Ten leads leave an outdoor vehicle's electrics box through a notch in its rear wall. They arrive with plugs already fitted. This part closes the notch round them.

- Datum: the centre line, and the top edge of the box's side walls.
- Notch: 204 mm wide, open at the top, its floor at 11.5 mm.
- Leads, all at a height of 19.5 mm, as place / diameter in mm: 96/3, 86/3, 62/4, 38/5, 16/2, 10/2, 4/3, -4/3, -29/3, -82/5.
- A steel lid comes down over the wall afterwards. Inside it is 226.4 mm wide, with top corners of 1.5 mm radius, and its top lies at 41.5 mm. It covers 5 mm beyond the wall's outer face.
- Water jets and outdoor air.
- 200 a year.

Plugs won't pass through snug holes, so the seal is a comb: each lead has a hole of its own diameter and a slit, cut with a knife, from there straight up to the top edge. The lead is pressed down the slit, and the lid then covers the slits' mouths.

I laser cut it from 4 mm EPDM sheet, which stands water and weather and fits under the lid's 5 mm. It is glued flat to the wall's outer face, with an 11.5 mm land below the notch. At 227.4 mm wide and 42 mm high it is 0.5 mm over the lid's inside at each side and at the top, so the lid squeezes it on three edges.

The closest leads still have 3.5 mm of rubber between their holes. The slits are knife cuts, added after the laser has cut the holes and the outline. Ten slits 0.5 mm wide would take away 5 mm of rubber, and the side squeeze gives back only 1 mm in all, so about 0.4 mm of each would stay open to the jets. Knife cuts take away no rubber: they lie closed, and the squeeze presses them together. As they have no width, the model below shows only the holes that they start from. One doubt remains: a water test must show whether they need grease as well.

The model, in build123d:

```python
"""Rear entry seal. x = 0 is the centre line; y is up from the ground, so the datum, the top edge of the box's side walls, lies at y = 296.5."""

from build123d import *

SKIN_R = 1.5
SLOT_Z = 221
SLOT_PITCH = 38
BAY_Z = SLOT_Z + 2.5 * SLOT_PITCH
SOCKET_Y = {"CAN": 86, "12 V": 62, "48 V": 38}
BUTTON_Y = 13
GAUGE_Y = -29
INLET_Y = -82
RIVET_HEAD = 1.5
FLOOR_Z = 125  # top of the rails under the box, above the ground
TRAY_HALF = 112
TRAY_H = 170
TRAY_Z = FLOOR_Z + RIVET_HEAD
HOOD_Z = 338
GASKET_SQUEEZED = 1.2
SEAL_T = 4
SEAL_SQUEEZE = 0.5
HOOD_HALF, TRAY_TOP = TRAY_HALF + GASKET_SQUEEZED, TRAY_Z + TRAY_H
REAR_ENTRIES = {"rear edge": (96, 3), "CAN": (SOCKET_Y["CAN"], 3), "12 V": (SOCKET_Y["12 V"], 4), "48 V": (SOCKET_Y["48 V"], 5), "button 0": (BUTTON_Y + 3, 2), "button 1": (BUTTON_Y - 3, 2),
                "stop 0": (-4, 3), "stop 1": (4, 3), "gauge": (GAUGE_Y, 3), "inlet": (INLET_Y, 5)}


entries = REAR_ENTRIES

half, top = HOOD_HALF + SEAL_SQUEEZE, HOOD_Z + SEAL_SQUEEZE
with BuildPart() as seal:
    with BuildSketch() as outline:
        with Locations((0, TRAY_TOP)):
            Rectangle(2 * half, top - TRAY_TOP, align=(Align.CENTER, Align.MIN))
        fillet(outline.vertices().group_by(Axis.Y)[-1], SKIN_R + SEAL_SQUEEZE)
        for y, d in entries.values():
            with Locations((y, BAY_Z)):
                Circle(d / 2, mode=Mode.SUBTRACT)  # after the laser, a knife slits the rubber from here straight up to the top edge
    extrude(amount=SEAL_T / 2, both=True)

result = seal.part
```
